- Floor plate carrying the mechanisms and electronics of a bench-top bead processor; 400 a year.
- Datum: table axis, x right, y rearward; in "L" points y runs at 112.5°.
- Plinth below, M5: (-360,-112), (-320,100), (45,262), (215,-40), (60,-210), (-135,-170).
- Spindle housing below, M4 and 3 mm dowels on radius 33; its 42 mm bearing reaches the plate.
- L: 10 mm guide shafts (±40,293); NEMA 17 motors (±21.5,293), (0,108), and (0,-89.4) with 3 mm belt adjustment; uprights' M4 (-76,293±9), (70,293±9); 19 mm heater bushes (±35,108); moving fingers (±61,293).
- Deck: eight M4 posts, radius 245.
- Housing blocks: (-357,-189), (-262,-187), and radius 390 about (-22,-70) at 78, 125, 172, 192°.
- Board (-342,-88), M3 at 90 x 130; supply (-283,114); connector panel (-356,113), (-389,30).
- Cable grommet for the motors' leads, 25 mm hole: (-283,-88). Earth screws, M4: (-362,18), (-349,18), (-336,18), (-323,18). Heater's home sensor, M3: L (17,75±9.5).
- Sleeves on the lifts enter table wells with 0.7 mm a side.
- Spills fall past the heater, 74 x 110 at L (0,187).
- Load: 140 N lift stall, 106 mm before the shafts.

Table, lifts and heater must stay true to each other within fractions of a millimetre. One flat plate therefore carries them all, with no joint in the plate between spindle and guide shafts.

It is 5052-H32 aluminium sheet, 6.35 mm thick and laser-cut. Locating holes are then reamed and threads tapped in a jig. At this thickness an M4 thread has nine turns (6.35 / 0.7), so deck posts, spindle housing and heater bushes need no nuts. The guide shafts press into 9.97 mm holes.

The hole over the spindle is 37 mm across. That leaves 2.5 mm of plate over the bearing's 42 mm outer ring, so the chassis itself closes the housing. The belt motor's screws sit in slots with 3 mm of travel.

An opening of 82 x 112 mm under the heater lets most of a spill fall through instead of spreading towards the board. It starts at L y = 134, 2 mm short of the heater's inner end at 132: what runs off that end lands on the heater's carrier and can drip onto the plate beside the motor. Two things must change. The opening must start at L y = 130, 2 mm clear of the heater bushes' flanges, which makes it 82 x 116 mm at L (0,188). The carrier needs a bead of silicone, laid under the leads, that curves round the heater's inner end from one side of the carrier to the other, with its ends at L y = 135, so that the drips leave the carrier over the opening. Slots beside the shafts pass the moving fingers, and six more at the front left admit air.

The model, in build123d:

```python
"""Chassis. The floor plate that carries everything"""

from math import cos, radians, sin
from build123d import *

CHASSIS_Z, CHASSIS_T = 59, 6.35
CHASSIS_TOP = CHASSIS_Z + CHASSIS_T
HEAVY = 2.28
HEAD_TURN = 22.5  # the lifts stand this far round from the back; table and mechanism are drawn along their own y
WALL = 3.5
RIM_SKIRT = (216, 432)
BACK_AT, BACK_R = (-22, -70), 402  # the housing's outer curve
FRONT_Y = -200
SCOOP_Y = -197.5
PLINTH_POSTS = [(-360, -112), (-320, 100), (45, 262), (215, -40), (60, -210), (-135, -170)]
FRONT_BLOCKS, BACK_BLOCKS, BLOCK, BLOCK_SCREW_X = (-357, -262), (78, 125, 172, 192), (20, 16, 12), -6  # the housing's fixings
STATIONS = 8
STATION_R = 187
POST_R = 245
DECK_R = 274.5
LIP_R = 18.5
HOUSING_SCREW_R = 33
TABLE_MOTOR_Y = -89.4
NEMA17 = (42, 40, 31, 3)  # width, length, hole spacing, thread
DOWEL_TIGHT = 2.98
LIFT_Y = 293
ROD_X = 40
SCREW_X = 21.5
BUSH_BORE = 19.03
ROD_TIGHT = 9.97
CARRIAGE = (104, 36, 40)
UPRIGHTS_X = (-76, 70)
UPRIGHT_SCREW = 9
FLAG_REACH = 13
SENSOR_EARS = 19
FINGER_X = 60
FINGER_T = HEAVY
HEATER_SCREW_Y = 108
HEATER_PIN_X = 35
HEATER_FLAG = (17, 88)
FLANGE_HOLES = 29
HEATER_PLATE = (74, 110, 6)
PANEL_TURN = 158
PANEL_Y = 396
PANEL_SCREWS = [(-45, -18), (45, -18)]
EARTHS = [(-362 + 13 * k, 18) for k in range(4)]
BOARD_AT = (-342, -88)
BOARD_HOLES = (90, 130)
SUPPLY_TURN = 158
SUPPLY_R = 305
SUPPLY_RISE = 10
SUPPLY_HOLES = 117
CABLE_WAY = (-283, -88)
GROMMET_D = 25
CLEAR = {2.5: 2.9, 3: 3.4, 4: 4.5, 5: 5.5}  # clearance holes
HIGH = (Align.CENTER, Align.CENTER, Align.MAX)
UP = (0, 0, 1)
DOWN = (0, 0, -1)
SIDES = (1, -1)


def polar(r, angle):
    return r * cos(radians(angle)), r * sin(radians(angle))


def facing(x, y, z, way=UP):
    """A place whose z axis points this way."""
    return Plane((x, y, z), z_dir=way).location


def grid(dx, dy, nx=2, ny=2):
    return [((i - (nx - 1) / 2) * dx, (j - (ny - 1) / 2) * dy) for i in range(nx) for j in range(ny)]


def bores(places, d, depth=400, sink=0):
    """Holes, to be subtracted; each goes down from its place. sink: the diameter of a countersink."""
    with BuildPart(mode=Mode.PRIVATE) as p:
        Cylinder(d / 2, depth, align=HIGH)
        if sink:
            Cone(d / 2, sink / 2, (sink - d) / 2, align=HIGH)
    return [(place if isinstance(place, Location) else Pos(*place)) * p.part for place in places]


HEAD = Rot(0, 0, HEAD_TURN)
PANEL = Pos(*BACK_AT) * Rot(0, 0, PANEL_TURN - 90)  # y points out through the connector panel
SUPPLY = Rot(0, 0, SUPPLY_TURN - 90) * Pos(0, SUPPLY_R, CHASSIS_TOP + SUPPLY_RISE)
POSTS = [polar(POST_R, 360 / STATIONS * k) for k in range(STATIONS)]
INSIDE = WALL + 0.25 + BLOCK[1] / 2
BLOCKS = [Pos(FRONT_BLOCKS[0], FRONT_Y - 0.9 + INSIDE), Pos(FRONT_BLOCKS[1], SCOOP_Y - 0.95 + INSIDE),
          *(Pos(*BACK_AT) * Rot(0, 0, a - 90) * Pos(0, BACK_R - INSIDE - 0.05) for a in BACK_BLOCKS)]
LEAD_MOTORS = [(SCREW_X, LIFT_Y), (-SCREW_X, LIFT_Y), (0, HEATER_SCREW_Y)]
MOTOR_SCREWS = [(x + u, y + v) for x, y in LEAD_MOTORS for u, v in grid(NEMA17[2], NEMA17[2])]
TABLE_MOTOR_AT = HEAD * Pos(0, TABLE_MOTOR_Y) * Rot(0, 0, 45)  # turned, so that a key reaches its screws beside the belt
TENSION_SCREWS = [TABLE_MOTOR_AT * Pos(x, y) * Rot(0, 0, -45) for x, y in grid(NEMA17[2], NEMA17[2])]
UPRIGHT_SCREWS = [(x, LIFT_Y + s * UPRIGHT_SCREW) for x in UPRIGHTS_X for s in SIDES]
HOUSING_SCREWS = [polar(HOUSING_SCREW_R, 45 + 90 * k) for k in range(4)]
HOUSING_DOWELS = grid(2 * HOUSING_SCREW_R, 0, 2, 1)
HEATER_PINS = [(s * HEATER_PIN_X, HEATER_SCREW_Y) for s in SIDES]
BUSH_SCREWS = [(x, y + s * FLANGE_HOLES / 2) for x, y in HEATER_PINS for s in SIDES]
HEATER_SENSOR = HEAD * Pos(HEATER_FLAG[0], HEATER_FLAG[1] - FLAG_REACH, CHASSIS_TOP) * Rot(0, 0, 90)
BOARD_POSTS = [(BOARD_AT[0] + x, BOARD_AT[1] + y) for x, y in grid(*BOARD_HOLES)]

head = lambda spots: [HEAD * Pos(x, y, CHASSIS_T) for x, y in spots]
flat = lambda spots: [Pos(x, y, CHASSIS_T) for x, y in spots]
with BuildPart() as p:
    with BuildSketch() as s:
        with Locations(BACK_AT):
            Circle(BACK_R - WALL - 0.7)
        Polygon((-440, -155), (-394, -196.5), (-300, -196.5), (-285, -193), (-226, -193), (-226, -175), polar(285, RIM_SKIRT[0] - 2), (0, 0),
                polar(600, RIM_SKIRT[1] + 0.5), (-500, 600), align=None, mode=Mode.INTERSECT)
        Circle(DECK_R)
        fillet(s.vertices(), 3)
        with Locations(*[(-345 + 14 * k, -167) for k in range(6)]):  # air inlet
            SlotOverall(26, 7, 90, mode=Mode.SUBTRACT)
        with Locations(HEAD * Pos(0, TABLE_MOTOR_Y)):  # the table motor slides, to tension the belt
            SlotCenterToCenter(3, 23, 90, mode=Mode.SUBTRACT)
        with Locations(CABLE_WAY):
            Circle(GROMMET_D / 2, mode=Mode.SUBTRACT)
        with Locations(*TENSION_SCREWS):
            SlotCenterToCenter(3, 4.5, 90, mode=Mode.SUBTRACT)
        with Locations(*[HEAD * Pos(s * (FINGER_X + FINGER_T / 2), LIFT_Y) for s in SIDES]):  # the release fingers pass
            SlotCenterToCenter(CARRIAGE[1], 6, 90, mode=Mode.SUBTRACT)
        with Locations(HEAD * Pos(0, STATION_R + 3)):  # what drips past the heater falls through, to the plinth's drains
            RectangleRounded(HEATER_PLATE[0] + 8, HEATER_PLATE[1] + 2, 6, mode=Mode.SUBTRACT)
    extrude(amount=CHASSIS_T)
    for places, d in ((flat([(0, 0)]), 2 * LIP_R), (head(LEAD_MOTORS), 22.5), (head(MOTOR_SCREWS), CLEAR[3]), (head(UPRIGHT_SCREWS), CLEAR[4]),
                      (head((s * ROD_X, LIFT_Y) for s in SIDES), ROD_TIGHT), (head(HEATER_PINS), BUSH_BORE), (head(HOUSING_DOWELS), DOWEL_TIGHT),
                      (flat(PLINTH_POSTS), 5), (flat(POSTS + EARTHS) + head(HOUSING_SCREWS + BUSH_SCREWS), 4),
                      (flat(BOARD_POSTS) + [HEATER_SENSOR * Pos(s * SENSOR_EARS / 2, 0) for s in SIDES], 3),
                      ([PANEL * Pos(x, PANEL_Y + y, CHASSIS_T) for x, y in PANEL_SCREWS], 4), ([b * Pos(BLOCK_SCREW_X, 0, CHASSIS_T) for b in BLOCKS[:2]], CLEAR[4]),
                      ([SUPPLY * Pos(s * SUPPLY_HOLES / 2, 0) for s in SIDES], CLEAR[3])):
        add(bores(places, d), mode=Mode.SUBTRACT)
    add(bores([b * facing(BLOCK_SCREW_X, 0, 0, DOWN) for b in BLOCKS[2:]], CLEAR[4], sink=9), mode=Mode.SUBTRACT)

result = p.part
```
